This split collar locks a buoy's float to its housing tube from above. You design one half; two make a collar, so 40 a year.

Measure from the tube's axis. The tube is 165 mm in diameter, with a groove 160 mm in diameter and 32.3 mm high. The float's flat top lies level with the groove's lower flank. Four M12 rods pass at radius 96.5 mm, 90 degrees apart. A flat steel ring, 222 by 167 mm, lies on the collar. Under it each rod needs a lock nut, 18 mm across flats and 14.4 mm high, kept from turning.

Two sensors with 60 mm heads must be gripped at radius 187 mm, opposite each other and at 45 degrees to the rods. A 15 mm handling rope is tied round a 13 mm sleeve, 25 mm long, on an M10 bolt.

In a snatch the float pushes up with 2.4 kN. A lift by the rope can reach 1.5 kN. Sun and salt water.

I put the split on the line through both sensors. One joint then closes on tube and sensors together, and the halves are identical. At 40 a year they are milled from HDPE plate, which doesn't corrode or soak up water. It must be the black grade, as sun makes plain HDPE brittle.

The collar is 32 mm thick for the 32.3 mm groove and bored to 160 mm. A 2 mm gap at the split leaves room to draw up. M6 bolts cross it beside the tube and outside each sensor.

The sensor clamps are 114 mm round a 60 mm bore, joined to the body by 40 mm necks.

Each rod hole has a pocket 18.5 mm wide and 15 mm deep. Its flats stop the nut, which ends 0.6 mm below the face, so the ring lies flat. If the tube's groove takes the whole snatch, its flank presses on the plastic with 2400 N / 870 mm² = 2.8 MPa.

Two 19 mm lugs stand 25 mm apart for the rope's sleeve. At 1.5 kN the material beyond their holes sees about 2 MPa of shear.

The model, in CadQuery:

```python
"""Upper collar."""

import math
import cadquery as cq

BOLT_R, M12_CLEAR, M6_CLEAR = 96.5, 13.5, 6.6
SEAT_D = 160
STOP_POCKET_W, STOP_POCKET_L, STOP_POCKET_H = 18.5, 28.5, 15  # a nut sunk in the collar keeps each rod when the steel ring is off
WELL_R = 187
COLLAR_OD, COLLAR_T, COLLAR_EDGE, COLLAR_GAP, COLLAR_FILLET = 222, 32, 0.8, 2, 7
CLAMP_X, CLAMP_SEAT, CLAMP_POCKET = 98, 21, 22
LUG_W, LUG_GAP, LUG_R, LUG_HOLE_R, LUG_HOLE = 19, 25, 149, 132, 10.5
CUFF_OD, CUFF_ID, CUFF_NECK = 114, 60, 40  # sensor clamps for 2 inch pipe size
CUFF_EAR, CUFF_SCREW_X, CUFF_POCKET = 63, 51, 16


def collar_blank():
    """Half a split collar, on the +y side of its split."""
    length = 2 * (WELL_R + CUFF_EAR)
    lug_x = (LUG_GAP + LUG_W) / 2
    cuffs = [(-WELL_R, 0), (WELL_R, 0)]
    # every corner on the +y side but those at the ends of the ears
    corners = cq.selectors.BoxSelector(
        (1 - length / 2, CUFF_NECK / 4, 0), (length / 2 - 1, LUG_R + 1, COLLAR_T)
    )
    upper_side = (
        cq.Workplane("XY", origin=(0, COLLAR_GAP / 2, 0))
        .box(length, LUG_R, COLLAR_T, centered=(True, False, False))
    )
    return (
        cq.Workplane("XY")
        .rect(length, CUFF_NECK)
        .extrude(COLLAR_T)
        .union(cq.Workplane("XY").circle(COLLAR_OD / 2).extrude(COLLAR_T))
        .pushPoints(cuffs)
        .circle(CUFF_OD / 2)
        .extrude(COLLAR_T)
        .pushPoints([(-lug_x, LUG_R / 2), (lug_x, LUG_R / 2)])
        .rect(LUG_W, LUG_R)
        .extrude(COLLAR_T)
        .edges("|Z")
        .edges(corners)
        .fillet(COLLAR_FILLET)
        .pushPoints(cuffs)
        .circle(CUFF_ID / 2)
        .cutThruAll()
        .pushPoints([(0, 0)])
        .circle(SEAT_D / 2)
        .cutThruAll()
        .polarArray(BOLT_R, 45, 360, 4)
        .circle(M12_CLEAR / 2)
        .cutThruAll()
        .intersect(upper_side)
    )


def clamp_screws():
    """Place, seat height and notch of each bolt across the split: a head on -x, a nut on +x."""
    screws = [(CLAMP_X, CLAMP_SEAT, CLAMP_POCKET), (WELL_R + CUFF_SCREW_X, CUFF_NECK / 2, CUFF_POCKET)]
    return [(side * x, seat, pocket) for x, seat, pocket in screws for side in (-1, 1)]


def collar_half():
    half = collar_blank().faces("<Z or >Z").edges().chamfer(COLLAR_EDGE)
    for x, seat, pocket in clamp_screws():
        notch = (
            cq.Workplane("XZ", origin=(0, seat, 0))
            .center(x + math.copysign(pocket / 2, x), COLLAR_T / 2)
            .slot2D(2 * pocket, pocket)
            .extrude(-COLLAR_OD / 2)
        )
        screw = (
            cq.Workplane("XZ")
            .center(x, COLLAR_T / 2)
            .circle(M6_CLEAR / 2)
            .extrude(-seat)
        )
        half = half.cut(notch).cut(screw)
    lug_hole = (
        cq.Workplane("YZ")
        .center(LUG_HOLE_R, COLLAR_T / 2)
        .circle(LUG_HOLE / 2)
        .extrude(LUG_GAP / 2 + LUG_W, both=True)
    )
    return half.cut(lug_hole)


def stop_pockets():
    """Each holds a nut by two flats."""
    return (
        cq.Workplane("XY", origin=(0, 0, COLLAR_T))
        .polarArray(BOLT_R, 45, 90, 2)
        .slot2D(STOP_POCKET_L, STOP_POCKET_W, 90)
        .extrude(-STOP_POCKET_H)
    )


result = collar_half().cut(stop_pockets())
```
